An inductive switch on a robot's carriage must tell when the sliding arm is clear of the mould. Make the target that it sees. Datum: the upper rear edge of the arm, where its flat top and flat back would meet; the edge itself is rounded to a 1 mm radius. The switch faces the back from 4 mm away; the middle of its eye is 1.5 mm below the edge, and it senses steel within 5 mm. Guide blocks also pass along the back, 4.5 mm from it. The guide rail on the back begins 11.5 mm below the edge. The top is free for fixing and can take M4 threads, but a drive belt runs 6.5 mm above it, from 11 mm inwards of the edge. The target should cover about 50 mm of travel. It carries no load, only vibration. We build 300 robots a year.

The target has to pass through a 4.5 mm gap without touching, so it is thin sheet: 1.5 mm DC01, laser-cut, bent once and zinc plated. Steel is also what an inductive switch sees best.

The angle is 50 mm long. One leg lies on the arm's top with two 4.5 mm holes, 30 mm apart and 6.5 mm in from the edge, where low screw heads stay beside the belt. The other leg hangs down behind the arm to 9 mm below the edge, 2.5 mm short of the rail.

It stands 0.9 mm off the arm's back. That leaves 2.1 mm to the passing blocks and 1.6 mm to the switch, well within its 5 mm range.

CAD program (build123d, mm):

```python
"""Arm flag. Origin: on the arm's top, 21 mm inwards of its upper rear edge, in the middle of the flag's length; x runs along the arm, y to its back, z up."""

import math
from build123d import *

UP = (0, 0, 1)
CUT = Mode.SUBTRACT
CLEARANCE = {3: 3.4, 4: 4.5, 5: 5.5, 6: 6.6, 8: 9, 10: 11, 12: 13.5}
COUNTERBORE = {3: 6.5, 4: 8, 5: 10, 6: 11, 8: 15, 10: 18}
GUIDE_H = 24
BELT_Y = -45
ARM_BACK = -BELT_Y - GUIDE_H
ANCHOR_SCREW_Y = 14.5
ARM_FLAG_L = 50
ARM_FLAG_T = 1.5
ARM_FLAG_HOLES = [(-15, ANCHOR_SCREW_Y), (15, ANCHOR_SCREW_Y)]


def on_z(z, points):
    return [(x, y, z) for x, y in points]


def facing(point, way, x_dir=None):
    return Location(Plane(point, x_dir=x_dir, z_dir=way))


def bore(points, way, d, depth, lead_in=0, drill_point=False):
    with Locations(*[facing(p, way) for p in points]):
        Cylinder(d / 2, depth, align=(Align.CENTER, Align.CENTER, Align.MAX), mode=CUT)
        if lead_in:
            Cone(d / 2, d / 2 + lead_in, lead_in, align=(Align.CENTER, Align.CENTER, Align.MAX), mode=CUT)
        if drill_point:
            with Locations((0, 0, -depth)):
                Cone(0, d / 2, d / 2 / math.tan(math.radians(70)), align=(Align.CENTER, Align.CENTER, Align.MAX), mode=CUT)


def screw_holes(points, way, m, depth, sink=0):
    bore(points, way, CLEARANCE[m], depth)
    if sink:
        bore(points, way, COUNTERBORE[m], sink)


def strip(plane, path, t, width, inside=None):
    """Sheet bent along a middle line, across a width; the inside radius is one thickness unless given."""
    with BuildLine(plane, mode=Mode.PRIVATE) as line:
        FilletPolyline(*path, radius=(inside or t) + t / 2)
    middle = line.wire()
    start = Plane(middle @ 0, x_dir=plane.z_dir, z_dir=middle % 0)
    with BuildSketch(start, mode=Mode.PRIVATE) as section:
        Rectangle(width, t)
    sweep(section.sketch, middle)


t = ARM_FLAG_T
with BuildPart() as flag:
    strip(Plane.YZ, [(6, t / 2), (ARM_BACK + 0.75 * t + 0.5, t / 2), (ARM_BACK + 0.75 * t + 0.5, -9)], t, ARM_FLAG_L)
    screw_holes(on_z(t, ARM_FLAG_HOLES), UP, 4, t)

result = flag.part
```
